A satellite's boom slides out of a fixed tube, 76 mm outside and 75 mm inside, and this part sits at that tube's upper end to guide the next tube and stop it. The next tube is 72.825 mm across; its foot carries a cone 28 mm long, 73.625 mm at the small upper end and widening 1:50 on diameter, and at full stroke that small end should stand 21.6 mm below the fixed tube's end. Some 5 kg arrives at 0.5 m/s, and must stay put without play in vacuum and without grease. When stowed, the next tube's collar rests 2 mm above the fixed tube's end, and a plate with a 76.4 mm hole is slipped down over everything during assembly. Two a year are wanted.

Guide and stop go into one thin sleeve, turned from thick-walled 6061-T6 tube and bonded into the empty fixed tube. Its outside is 74.8 mm, leaving 0.2 mm on diameter for adhesive.

The upper 21 mm or so is the guide, bored 73.175 mm for 0.35 mm of play. Below it lies a matching 1:50 taper, made 0.03 mm tight, so the foot wedges about 1.5 mm before the end. The half angle is 0.6 degrees, far below any dry friction angle, so the joint holds itself. It absorbs the 0.6 J of arrival and takes up the play.

At the mouth of the taper the wall is only 0.32 mm, and it relies on the bonded tube behind it. The 2 mm flange seats on the tube's end and stays flush at 76 mm, so the plate passes. Hard anodising gives a surface that runs without grease.

CAD program (build123d, mm):

```python
"""Mast collar 0. Bonded into the top of its empty tube: guides the next tube and seats that tube's foot. Stowed, the next collar's flange lies on this one."""

from build123d import *

BASE_Z = 24
BASE_T = 31.75
TOP_Z = 467
RIB_T = 13
BASE_TOP = BASE_Z + BASE_T
RIB_TOP = TOP_Z + RIB_T
NECK_H = 89
BAND_Z = RIB_TOP + NECK_H
BAND_H = 85
CAP_RECESS_H = 6
HAT_T = 6
HAT_GAP = 1
STAGES, STROKE, TUBE_D, TUBE_STEP, TUBE_WALL = 10, 445, 76, 3.175, 0.5  # drawn inch tube, ground outside and in
COLLAR_H, FOOT_LIP, BOND, SLIDE = 2, 3, 0.2, 0.35  # bond and running play on diameter
TAPER, TAPER_L, TAPER_STEP, TAPER_TIGHT = 1 / 50, 28, 0.8, 0.03  # the small end is a step larger than the tube; tight on diameter at the shoulder
PEDESTAL_H = 51
SHIM_T = 1  # a shim at the boom's tip, peeled at assembly until the stowed collars just close on each other
PLUG_T = 4
HAT_H = BAND_H + CAP_RECESS_H - HAT_GAP
MAST_TOP = BAND_Z + HAT_H - HAT_T - SHIM_T - PLUG_T
TUBE_Z = BASE_TOP + PEDESTAL_H + FOOT_LIP
TUBE_L = MAST_TOP - STAGES * COLLAR_H - TUBE_Z
LAND_L = (TUBE_L - COLLAR_H - STROKE - TAPER_L) / 2
SLEEVE_L = LAND_L + TAPER_L


def tube_d(stage):
    return TUBE_D - stage * TUBE_STEP


def tube_bore(stage):
    return tube_d(stage) - 2 * TUBE_WALL


def turned(*points, edge=0.0):
    """A half section through (radius, z) for revolving, its outer square corners broken by edge."""
    area = sum(a[0] * b[1] - b[0] * a[1] for a, b in zip(points, points[1:] + points[:1]))
    outline = []
    for before, here, after in zip(points[-1:] + points[:-1], points, points[1:] + points[:1]):
        into, away = (Vector(here) - Vector(before)).normalized(), (Vector(after) - Vector(here)).normalized()
        square = edge and here[0] > 0 and abs(into.dot(away)) < 1e-6 and into.cross(away).Z * area > 0
        outline += [Vector(here) - into * edge, Vector(here) + away * edge] if square else [Vector(here)]
    with BuildSketch(Plane.XZ) as section:
        with BuildLine():
            Polyline(*outline, close=True)
        make_face()
    return section.sketch


def taper_radii(stage):
    """The small and the large end of the taper on a stage's foot."""
    small = (tube_d(stage) + TAPER_STEP) / 2
    return small, small + TAPER * TAPER_L / 2


stage = 0

bore, seat, flange = (tube_d(stage + 1) + SLIDE) / 2, (tube_bore(stage) - BOND) / 2, tube_d(stage) / 2 + (1 if stage else 0)
small, large = (r - TAPER_TIGHT / 2 for r in taper_radii(stage + 1))
with BuildPart() as collar:
    revolve(turned((large, -SLEEVE_L), (seat, -SLEEVE_L), (seat, 0), (flange, 0), (flange, COLLAR_H - 0.2), (flange - 0.2, COLLAR_H), (bore + 0.2, COLLAR_H), (bore, COLLAR_H - 0.2),
                   (bore, 2 - LAND_L), (small, 1 - LAND_L), (small, -LAND_L)))

result = collar.part
```
